We need a closure for the open end of a hollow aluminium frame corner on a spraying drone. Wires pass through the cell inside, so spray and hose water must stay out, and a mechanic must be able to take it off by hand.

The end face is flat. Seen from outside, with x and y in mm, the cell's corners are (16, -68), (-52, -68), (-55.4, -66.1), (-44.1, -52.1), (-44.8, -45.1), (-25.9, -21.8), (-18.9, -21.0), (-8.8, -8.6), (-9.6, -1.6), (2.4, 13.2) and (16, 13.2), each with a 1.5 mm radius.

The straight walls are at least 2.5 mm thick, except the one at x = 16, which is only 2 mm thick from y = -68 to -18. The sloping wall is as thin as 2.4 mm, and an arm hinge is bolted to its outside, so nothing may project past it. There is no load beyond vibration. Expect 0 to 45 °C and farm chemicals. We use 120,000 a year.

The plug has to hold by its own grip and seal an irregular hole, which suits moulded EPDM: it stands water and weather, and stretches over the extrusion's tolerance.

A skirt follows the cell's outline but is 0.3 mm larger all round, so it presses on every wall. It goes 4 mm deep, enough to grip while still coming out by hand. A three-cornered hollow leaves the skirt 3.3 mm thick along the two long straight sides, so they can give as the plug goes in. The sloping side stays thicker, because the hollow ignores the small steps there.

Outside, a 2.5 mm lid covers the joint. It overlaps the straight walls by 2 to 2.5 mm. Along the 2 mm wall it overhangs by 0.5 mm, which gives a fingernail a start. On the sloping side it goes 2 mm past the cell, which keeps it 0.4 mm behind the hinge face where that wall is thinnest. Its edge slopes at 15°, so water runs off and little can catch on it.

The model, in build123d:

```python
"""Left corner cap."""

from math import cos, radians, sin
from build123d import *

HINGE_X, HINGE_Y = 205, 296
SWEEP = 39                          # of each arm, from sideways
RISE = 2                            # the rear arms rise and the front arms droop
BEAM_X = 137
BEAM_W = 30
BEAM_END = 232
CROSS_Y = 303
CROSS_END = 118
FORK = 3
CORNER_WALL = 2.5
FORK_HALF = BEAM_W / 2 + FORK
HINGE_BACK = 38
CUT = Mode.SUBTRACT


def outline(points, r=0, plane=Plane.XY):
    """A polygon with corners of radius r; a point's third number is its own radius."""
    corners = [p[:2] for p in points]
    if sum(a[0] * b[1] - a[1] * b[0] for a, b in zip(corners, corners[1:] + corners[:1])) < 0:
        corners.reverse()
    with BuildSketch(plane) as sketch:
        Polygon(*corners, align=None)
        for x, y, *own in points:
            if radius := own[0] if own else r:
                fillet(sketch.vertices().sort_by_distance((x, y, 0))[0], radius)
    return sketch.sketch


def arm_ways(side, end, rise=RISE):
    """Along the arm, and level across it toward the side that it folds to."""
    a, b = radians(SWEEP), radians(rise)
    return Vector(side * cos(a) * cos(b), end * sin(a) * cos(b), -end * sin(b)), Vector(side * sin(a), -end * cos(a), 0)


def on_corner_face(across, depth=0):
    """A point on or behind the face that carries the hinge; the origin is where beam and cross member would meet."""
    along, sideways = arm_ways(1, 1, 0)
    spot = Vector(HINGE_X - BEAM_X, HINGE_Y - CROSS_Y) - along * (HINGE_BACK + depth) + sideways * across
    return spot.X, spot.Y


BEAM_STOP, CROSS_STOP = BEAM_END - CROSS_Y + 0.5, CROSS_END - BEAM_X + 0.5
CELL_X, CELL_Y = CROSS_STOP + CORNER_WALL, BEAM_STOP + CORNER_WALL
CORNER_CELL = [(CELL_X, CELL_Y), (52, CELL_Y), *[on_corner_face(*p) for p in ((38, 9), (20, 9), (15, 4), (-15, 4), (-20, 9), (-36, 9), (-41, 4), (-60, 4))],
               (CELL_X, on_corner_face(-60, 4)[1])]


def corner_back(depth):
    return [(FORK_HALF, BEAM_STOP), (61, BEAM_STOP), on_corner_face(46, depth), on_corner_face(-61, depth)]


def handed(points, side):
    return [(side * x, *rest) for x, *rest in points]


side = -1

cell = outline(handed(CORNER_CELL, side), 1.5)
hollow = [(CELL_X + 3, CELL_Y + 3), (49, CELL_Y + 3), (CELL_X + 3, 10)]
with BuildPart() as cap:
    extrude(outline(handed([(CROSS_STOP, BEAM_STOP), *corner_back(2)[1:], (CROSS_STOP, corner_back(2)[-1][1])], side), 2), 2.5, taper=15)
    extrude(offset(cell, 0.3, mode=Mode.PRIVATE), -4)
    extrude(outline(handed(hollow, side), 1), -4, mode=CUT)

result = cap.part
```
